- Mounting plate for the electrics of a motion platform, wired on the bench and then lowered into its cabinet. 50 a year.
- Datum: cabinet axis. The cabinet is a hexagon, 543 mm across flats inside, with flats facing 30°, 90° and so on. Cables rise along its walls and need 40 mm there.
- Six M6 screws, each under its head with a washer 17 mm across and 3 mm thick, hold it on 10 mm sleeves: 200 mm out toward −90°, 30° and 150°, and 47 mm to either side. Their threads sit in a welded frame and may be 1.5 mm out.
- Three drives at x = −135, −45 and 45, y = −75: two M4 each, 162 mm apart in y.
- Mains filter at (−192, −14): two M4, 102 mm apart in y.
- Equipment rail at y = 114: two M4, 275 mm apart.
- Circuit board at (160, −25): four M3 on 80 × 130 mm.
- The devices weigh about 6 kg. The rail earths the plate, and the plate earths the mains filter's case; each drive has its own earth lead.

Everything must be fixed from above, because nobody can reach beneath the plate once it is in the cabinet. So the holes for the devices are threads in the plate itself: ten M4 and four M3. A thickness of 4 mm gives an M4 screw more than five turns.

It is laser-cut from S235 sheet, then tapped. Zinc plating rather than paint keeps the surface conductive, so the rail earths the plate, and the plate earths the filter's case, where they touch.

The outline is a hexagon 450 mm across flats with 15 mm corners. It follows the cabinet and leaves 46 mm along each wall for the rising cables. The six fixing holes are 9 mm for M6 screws, which gives 1.5 mm of float all round for the welded frame's error.

CAD program (CadQuery, mm):

```python
"""Drive plate."""

from math import cos, radians, sin, sqrt, tan
import cadquery as cq

LEG_ANGLES = (-90, 30, 150)
LONG_SIDE, SHORT_SIDE, HEX_MITRE = 1570, 620, 30
RAIL_W = 50
SHORT_AT = (2 * LONG_SIDE + SHORT_SIDE) / (2 * sqrt(3))
CABINET_SCREW_AT = 200
MITRE_LOSS = RAIL_W * tan(radians(HEX_MITRE))
BRACE_ANGLE = 14  # the M6 threads sit in the welded frame's braces: a pair runs out toward each leg angle, each brace turned this far from it
BRACE_COS, BRACE_TAN = cos(radians(BRACE_ANGLE)), tan(radians(BRACE_ANGLE))
BRACE_FOCUS = SHORT_AT - RAIL_W - (SHORT_SIDE / 2 - MITRE_LOSS - RAIL_W / 2 / BRACE_COS) / BRACE_TAN  # where a pair's centre lines meet
FLOOR_HOLE = 9
TRAY_AT, TRAY_T, TRAY_CORNER = 225, 4, 15
DRIVES = [(-45, -75), (45, -75), (-135, -75)]
DRIVE_PITCH = 162
FILTER_XY = (-192, -14)
FILTER_PITCH = 102
DIN_XY = (0, 114)
DIN_PITCH = 275
BOARD_XY = (160, -25)
BOARD_PITCH = (80, 130)


def corners(dx, dy, x=0, y=0):
    return [(x + i * dx / 2, y + j * dy / 2) for i, j in ((-1, -1), (1, -1), (1, 1), (-1, 1))]


def ends(pitch, x, y):
    return [(x, y - pitch / 2), (x, y + pitch / 2)]


def turned(x, y, angle):
    c, s = cos(radians(angle)), sin(radians(angle))
    return (x * c - y * s, x * s + y * c)


FLOOR_SCREWS = [turned(CABINET_SCREW_AT, side * (CABINET_SCREW_AT - BRACE_FOCUS) * BRACE_TAN, a) for a in LEG_ANGLES for side in (-1, 1)]
FLOOR_HOLES = [(FLOOR_HOLE, FLOOR_SCREWS)]
UNIT_SCREWS = [p for xy in DRIVES for p in ends(DRIVE_PITCH, *xy)] + ends(FILTER_PITCH, *FILTER_XY)
DIN_SCREWS = [(DIN_XY[0] + x, DIN_XY[1]) for x in (-DIN_PITCH / 2, DIN_PITCH / 2)]
BOARD_SCREWS = corners(*BOARD_PITCH, *BOARD_XY)
TRAY_THREADS = [(4, UNIT_SCREWS + DIN_SCREWS), (3, BOARD_SCREWS)]
apothem = TRAY_AT
corner = TRAY_CORNER
thickness = TRAY_T
holes = FLOOR_HOLES + TRAY_THREADS

plate = (
    cq.Workplane("XY")
    .polygon(6, 2 * apothem / cos(radians(30)))
    .extrude(thickness)
    .edges("|Z")
    .fillet(corner)
)
for d, points in holes:
    plate = plate.faces(">Z").workplane(origin=(0, 0, 0)).pushPoints(points).hole(d)

result = plate
```
